A weather cover for antennas and cables on a parcel drone's deck. Two are fitted, turned half round from each other, so 400 are needed a year. Origin: the aircraft's centre, at the top of the compressed deck gasket; x runs outward.

- Cover a deck opening that reaches x = 289 and y = ±101 mm.
- M4 nuts lie at x = 135 and 270, y = ±134. The gasket reaches x = 318, y = ±142.
- The parachute case ends at x = 110 at its foot, and its wall leans 10° toward the centre. Butt against it over its 75 mm height, and lift off straight up. A foam seal, 5 mm thick, is glued to that wall; it stands inside the cover, whose sides and roof squeeze it by 1.6 mm.
- Carry a satellite antenna with an M10 bulkhead thread at (265, 80), its seat at least 80 mm up.
- House a compass puck, 60 mm across and 12 mm thick, under the roof at (243, -50).
- Cords and clips limit the foot to x = 319, y = ±145.
- Pass radio signals; stand rain and sun.

Radio signals rule out a metal cover, and sunlight points to ASA. At 400 a year a vacuum-formed shell needs only one simple tool, so I form it with 2 mm walls and trim it on a router.

The walls lean 10°, which releases the shell from the tool and matches the neighbouring case. The open end is cut on the same slope with a 0.3 mm gap, so the housing comes straight down against the case. The foam seal on the case closes this gap from inside. A flange to 318 and ±142 mm covers the gasket and takes four M4 screws through 4.5 mm holes.

Thin flat walls would drum, so round ribs stand out 3.5 mm: one on each side and four across the end. The antenna sits on an 18 mm cone, 93 mm up, with a 10.5 mm hole. A shallow dome, 74 mm across its crown, makes room for the compass.

CAD program (CadQuery, mm):

```python
"""Avionics housing."""

import math
import cadquery as cq

CLEAR = {3: 3.4, 4: 4.5, 5: 5.5}
CROSS_LINE = 134
COVER_X, COVER_Y, COVER_H, COVER_DRAFT, COVER_WALL, COVER_R, COVER_CORNER = 304, 126, 75, 10, 2, 5, 18
COVER_FLANGE, CASE_X, SEAM = (318, 142), 110, 0.3
RIB_R, RIB_OUT, RIB_H, RIB_X, RIB_Y = 8, 3.5, 60, 195, (-88, -32, 32, 88)
POST_AT, POST_BOSS, POST_HOLE = (265, 80), (44, 32, 18), 10.5
RADOME_AT, RADOME = (243, -50), (90, 74, 7)
HOUSING_SCREWS = (135, 270)

SLOPE = math.tan(math.radians(COVER_DRAFT))


def rib(x, y, outward, inset):
    """A round rib that runs up a leaning wall from (x, y) at its foot."""
    foot = cq.Location((x, y, 0), (0, 0, 1), outward) * cq.Location((RIB_OUT - RIB_R, 0, 0), (0, 1, 0), -COVER_DRAFT)
    base = cq.Workplane(cq.Plane(foot))
    below = cq.Workplane("XY", origin=(x, y, 0)).rect(6 * RIB_R, 6 * RIB_R).extrude(-2 * RIB_R)
    return (
        base.workplane(offset=-5)
        .circle(RIB_R - inset)
        .extrude(RIB_H + 5)
        .union(base.workplane(offset=RIB_H).sphere(RIB_R - inset))
        .cut(below)
    )


def housing_plan(z, inset):
    """The housing's outline at height z."""
    x, y, c = COVER_X - inset - z * SLOPE, COVER_Y - inset - z * SLOPE, COVER_CORNER - 0.6 * inset
    back = 60 + z * SLOPE
    points = [(back, -y), (x - c, -y), (x, c - y), (x, y - c), (x - c, y), (back, y), (back, -y)]
    return cq.Sketch().polygon(points).vertices().fillet(10 - inset).moved(cq.Location((0, 0, z)))


def housing_form(inset):
    """The outside of an avionics housing, or inset by its wall the tool that it is formed over."""
    top = COVER_H - inset
    form = (
        cq.Workplane("XY")
        .placeSketch(housing_plan(0, inset), housing_plan(top, inset))
        .loft(ruled=True)
        .faces(">Z")
        .edges()
        .fillet(COVER_R - inset)
    )
    for (x, y), (foot, crown, height) in ((POST_AT, POST_BOSS), (RADOME_AT, RADOME)):
        less = inset * math.tan(math.atan2(2 * height, foot - crown) / 2)
        cone = cq.Solid.makeCone(foot / 2 - less, crown / 2 - less, height, cq.Vector(x, y, top))
        form = form.union(cq.Workplane(obj=cone).faces(">Z").edges().fillet(4 - inset))
    for s in (1, -1):
        form = form.union(rib(RIB_X, s * COVER_Y, s * 90, inset))
    for y in RIB_Y:
        form = form.union(rib(COVER_X, y, 0, inset))
    return form


flange = cq.Workplane("XY").box(COVER_FLANGE[0], 2 * COVER_FLANGE[1], COVER_WALL, centered=(False, True, False))

# butts on the parachute case
case_side = (
    cq.Workplane(cq.Plane(origin=(CASE_X + SEAM, 0, 0), xDir=(0, 1, 0), normal=(1, 0, SLOPE)))
    .rect(4 * COVER_FLANGE[1], 4 * COVER_FLANGE[1])
    .extrude(-2 * CASE_X)
)

screw_holes = (
    cq.Workplane("XY", origin=(0, 0, COVER_WALL))
    .pushPoints([(x, s * CROSS_LINE) for x in HOUSING_SCREWS for s in (-1, 1)])
    .circle(CLEAR[4] / 2)
    .extrude(-COVER_WALL)
)
post_hole = (
    cq.Workplane("XY", origin=(*POST_AT, COVER_H + POST_BOSS[2]))
    .circle(POST_HOLE / 2)
    .extrude(-2 * COVER_WALL)
)

housing = (
    housing_form(0)
    .union(flange)
    .cut(housing_form(COVER_WALL))
    .cut(case_side)
    .cut(screw_holes)
    .cut(post_hole)
)

result = housing
```
